Please design the leg of a small underwater robot. It carries its share of the robot and a hand that may lean right above it, up to 180 N, from a top plate down to a flat quay, in fresh and salt water. We need 40 a year.

Datum: middle of the leg's outer face at floor level; x sideways, y inward, z up.

- The top plate lies on the leg at z = 416. Its M5 screws come from above at x = ±84, y = 37 and x = ±75, y = 22, and nobody can hold a nut below.
- A ring of strips lies against the inside at the foot, with M5 bolts at (x, z) = (−82, 26.5), (−57, 17.5), (57, 26.5) and (82, 17.5).
- A float lies against the inside from z = 191 to 410, with M5 bolts at x = ±80, z = 250.
- A sonar 325 mm inward looks out between z = 32 and 60.

Stay within x = ±100 and y = 60, and under 450 g.

The leg is a flat face with a flange at each end, so one piece of 3 mm 5052 sheet does it, laser-cut and bent; this alloy bends well and bears sea water. It is 188 mm wide.

The 28 mm foot flange spreads the load on the quay. If the 180 N act at its tip, the two side strips see 180 × 26.5 / 57 mm³ = 84 MPa at their largest holes.

Two windows, 130 mm wide, save about 350 g and leave about as much. The lower one lets the sonar look out. Its lower end is round, because a square one would cut into the ring's bolt hole at x = 57.

The top flange reaches 48 mm inward and is cut back to two ears, 27 mm wide, round the screws. Its 6.4 mm holes take press-in M5 nuts, so the screws need no spanner below. A 10 mm hole near the top touches the bend and is drilled after bending. Six spare holes are left for fittings, but the float covers the back of the upper two, at z = 361, so only the lower four take a bolt and nut.

The model, in FreeCAD:

```python
"""Leg. A plate with a flange bent inward at each end; the origin is the middle of its outer face, on the floor."""

import math

import FreeCAD as App
import Part
from FreeCAD import Vector

CLEAR = {3: 3.4, 4: 4.5, 5: 5.5, 6: 6.6, 10: 10.2, 12: 12.2}
CLINCH_HOLE = 6.4  # shank of an M5 self-clinching nut
SHEET, BEND_R = 3, 4
LEG_R, LEG_W, LEG_H = 325, 188, 416
LEG_FOOT, LEG_LIP, LEG_EAR, LEG_EAR_W = 28, 22, 48, 27  # flanges, from the outer face
WINDOW_W, WINDOW_R = 130, 8
LOWER_WINDOW, UPPER_WINDOW = (21, 196), (212, 396)
LEG_HOLE_X = 80
LEG_SPARE_HOLES = ((72, 10), (174, 10), (361, 8))  # height and diameter; for fittings
LEG_TOP_HOLE_Z, LEG_TOP_HOLE_D = 404, 10
RAIL_BOLTS = ((-82, 26.5), (-57, 17.5), (57, 26.5), (82, 17.5))
ARM_WINDOW_R = 10
ARM_BOLTS = [(s * x, r) for s in (-1, 1) for x, r in ((84, 288), (75, 303))]
FLOAT_BOLT_Z = 250


def plate_hole(x, z, d):
    """A hole through the plate."""
    return Part.makeCylinder(d / 2, 2 * SHEET, Vector(x, -SHEET, z), Vector(0, 1, 0))


def leg_openings():
    """Windows and holes of a leg, as seen from outside."""
    openings = []
    for (low, high), round_end in ((LOWER_WINDOW, -1), (UPPER_WINDOW, 1)):
        half = WINDOW_W / 2
        centre = high - half if round_end > 0 else low + half
        square_end = low if round_end > 0 else high
        corner_x = half - WINDOW_R
        corner_z = square_end + round_end * WINDOW_R
        diagonal = WINDOW_R * math.sqrt(0.5)

        def point(x, z):
            return Vector(x, -SHEET, z)

        outline = [
            Part.Arc(point(half, centre), point(0, centre + round_end * half), point(-half, centre)),
            Part.LineSegment(point(-half, centre), point(-half, corner_z)),
            Part.Arc(point(-half, corner_z), point(-corner_x - diagonal, corner_z - round_end * diagonal), point(-corner_x, square_end)),
            Part.LineSegment(point(-corner_x, square_end), point(corner_x, square_end)),
            Part.Arc(point(corner_x, square_end), point(corner_x + diagonal, corner_z - round_end * diagonal), point(half, corner_z)),
            Part.LineSegment(point(half, corner_z), point(half, centre)),
        ]
        window = Part.Face(Part.Wire([c.toShape() for c in outline]))
        openings.append(window.extrude(Vector(0, 2 * SHEET, 0)))
    for z, d in (*LEG_SPARE_HOLES, (FLOAT_BOLT_Z, CLEAR[5])):
        openings += [plate_hole(-LEG_HOLE_X, z, d), plate_hole(LEG_HOLE_X, z, d)]
    openings += [plate_hole(x, z, CLEAR[5]) for x, z in RAIL_BOLTS]
    return openings


def leg_ear_cuts():
    """What is cut from the top flange: the bay between its ears, and the holes of the clinch nuts. y runs inward from the outer face."""
    bay_w = LEG_W - 2 * LEG_EAR_W
    bottom = LEG_H - SHEET
    bay = Part.makeBox(bay_w, LEG_EAR, 2 * SHEET, Vector(-bay_w / 2, LEG_LIP, bottom))
    upright = [e for e in bay.Edges if e.BoundBox.ZLength > SHEET]
    cuts = [bay.makeFillet(ARM_WINDOW_R, upright)]
    for x, r in ARM_BOLTS:
        cuts.append(Part.makeCylinder(CLINCH_HOLE / 2, 2 * SHEET, Vector(x, LEG_R - r, bottom)))
    return cuts


def bend_edges(shape, y):
    """Edges across the leg at the given distance from the outer face."""
    return [e for e in shape.Edges if abs(e.CenterOfMass.y - y) < 0.01 and e.BoundBox.XLength > LEG_W - 1]


side = [(LEG_FOOT, 0), (0, 0), (0, LEG_H), (LEG_EAR, LEG_H), (LEG_EAR, LEG_H - SHEET), (SHEET, LEG_H - SHEET), (SHEET, SHEET), (LEG_FOOT, SHEET)]
profile = Part.makePolygon([Vector(-LEG_W / 2, y, z) for y, z in side + side[:1]])
leg = Part.Face(profile).extrude(Vector(LEG_W, 0, 0))
leg = leg.makeFillet(BEND_R, bend_edges(leg, SHEET))
leg = leg.makeFillet(BEND_R + SHEET, bend_edges(leg, 0))
leg = leg.cut(leg_openings())
leg = leg.cut(leg_ear_cuts())
leg = leg.cut(plate_hole(0, LEG_TOP_HOLE_Z, LEG_TOP_HOLE_D))

result = leg.removeSplitter()
Part.show(result)
```
